Until a fibre module is first connected, something has to keep dust out of its two ports and off the optical sleeves inside. The ports are 4.75 mm square at the mouth, narrow to 4.66 mm at their end 10.4 mm deep, and stand 6.25 mm apart in a nose 13.7 mm wide. In each, a round receptacle of 2.9 mm diameter begins 7.6 mm from the mouth, on the port's axis. On one broad side of the nose each port also has a channel for the LC connector's latch, 4.4 mm wide and reaching 3.35 mm from the axis for the first 4.5 mm, then 2.5 mm wide and reaching 3.25 mm as far as the port's end. It is open through the nose's wall, by a slot 2.5 mm wide from the mouth to 1.7 mm deep and then by a window 4.4 mm wide to 4.5 mm deep. People pull the plug out by hand, often with neighbours close by, and may push it back many times; it must neither fall out in transit nor shed particles. Production is 100,000 a year.

It has to grip without a catch and seal round parts with some spread in size, so it is moulded in one piece from black EPDM rubber.

Two 4.6 mm prongs enter the ports freely for 4 mm. Ribs on their sides, 5.15 mm across at the root and tapered by 2°, squeeze in the 4.75 mm mouth and hold the plug. From each prong a 4.3 mm round cap goes on to 9.5 mm. Its 2.6 mm bore stretches over the 2.9 mm receptacle for 1.9 mm, so the sleeve has a cover of its own, and nothing touches the fibre.

The prongs end 2.3 mm from the axis, which by itself would leave the latch channels empty for 1.05 mm beyond them and open to the outside, with only the caps to keep that dust off the sleeves. So each prong has a tongue on that side, 4.5 mm wide, 4.6 mm long and reaching 3.35 mm from the port's axis, which fills the wide part of the channel, behind the slot and window. It is 0.1 mm wider and longer than that part, a quarter of the ribs' squeeze, so the rubber presses on the channel's sides and on the step at its end; with 0.1 mm to spare instead, finer dust would pass. The plug goes in one way up only.

Outside, an 11.8 × 6.2 mm grip ends in a wider rim, 12.8 × 9 mm, for the fingers to pull behind. Both stay within the nose's width, clear of the neighbours. Two round recesses on each broad face of the grip thin the rubber there, which helps it cure evenly.

CAD program (CadQuery, mm):

```python
"""Dust plug.

The origin lies in the plane of the ports' mouths, midway between the ports and
0.3 mm below their axes. The prongs point to +X, and the ports' latch channels are
on the -Z side. LC_Z and GRIP_Z are the heights of the ports' axes and of the
grip's middle in the transceiver; only their difference counts here.
"""

import cadquery as cq

PLAY, DRAFT = 0.1, 1
LC_PITCH = 6.25
LC_Z = 5.1
BARREL_D = 2.9
GRIP_L, GRIP_W, GRIP_H, GRIP_Z, RIM_L, RIM_W, RIM_H = 5, 11.8, 6.2, 4.8, 2.7, 12.8, 9
DIMPLE_X, DIMPLE_D, DIMPLE_DEPTH = -3, 2.8, 2.2
PRONG_W, PRONG_L, CAP_D, CAP_END, SQUEEZE = 4.6, 4, 4.3, 9.5, 0.3
OVER_RIBS, RIB_R = 5.15, 0.5
TONGUE_W, TONGUE_L, TONGUE_H, TONGUE_Z = 4.5, 4.6, 1.8, 3.35  # the latch channel's wide part is 4.4 wide and 4.5 deep

plug = (
    cq.Workplane("YZ", origin=(-GRIP_L, 0, 0))
    .rect(RIM_W, RIM_H)
    .extrude(-RIM_L)
    .edges("|X")
    .fillet(1.4)
    .edges("not |X")
    .fillet(1)
)
grip = (
    cq.Workplane("YZ")
    .rect(GRIP_W, GRIP_H)
    .extrude(-GRIP_L - RIM_L / 2)
    .edges("|X")
    .fillet(0.8)
)
plug = (
    plug.union(grip)
    .edges("|Y")
    .edges(
        cq.selectors.BoxSelector(
            (-GRIP_L - PLAY, -1, -GRIP_H / 2 - PLAY),
            (-GRIP_L + PLAY, 1, GRIP_H / 2 + PLAY),
        )
    )
    .fillet(0.35)
)
for side in (1, -1):
    dimples = (
        cq.Workplane("XY", origin=(DIMPLE_X, 0, side * GRIP_H / 2))
        .rarray(1, LC_PITCH, 1, 2)
        .circle(DIMPLE_D / 2)
        .extrude(-side * DIMPLE_DEPTH)
    )
    plug = plug.cut(dimples)

# The prongs' tapered ribs grip the ports, and their tips cap the receptacles
ports = cq.Workplane("YZ", origin=(0, 0, LC_Z - GRIP_Z))
prongs = (
    ports.rarray(LC_PITCH, 1, 2, 1)
    .rect(PRONG_W, PRONG_W)
    .extrude(PRONG_L)
    .edges("|X")
    .fillet(0.6)
)
rib_y = OVER_RIBS / 2 - RIB_R
ribs = (
    ports.pushPoints([(y + dy, 0) for y in (-LC_PITCH / 2, LC_PITCH / 2) for dy in (-rib_y, rib_y)])
    .circle(RIB_R)
    .extrude(PRONG_L, taper=2 * DRAFT)
)
# Tongues close the latch channels, behind their slots and windows
tongues = (
    ports.pushPoints([(y, TONGUE_H / 2 - TONGUE_Z) for y in (-LC_PITCH / 2, LC_PITCH / 2)])
    .rect(TONGUE_W, TONGUE_H)
    .extrude(TONGUE_L)
    .edges("|X")
    .fillet(0.2)
)
caps = ports.rarray(LC_PITCH, 1, 2, 1).circle(CAP_D / 2).extrude(CAP_END)
bores = (
    ports.workplane(offset=CAP_END)
    .rarray(LC_PITCH, 1, 2, 1)
    .circle((BARREL_D - SQUEEZE) / 2)
    .extrude(PRONG_L - CAP_END)
)

result = plug.union(prongs).union(ribs).union(tongues).union(caps).cut(bores)
```
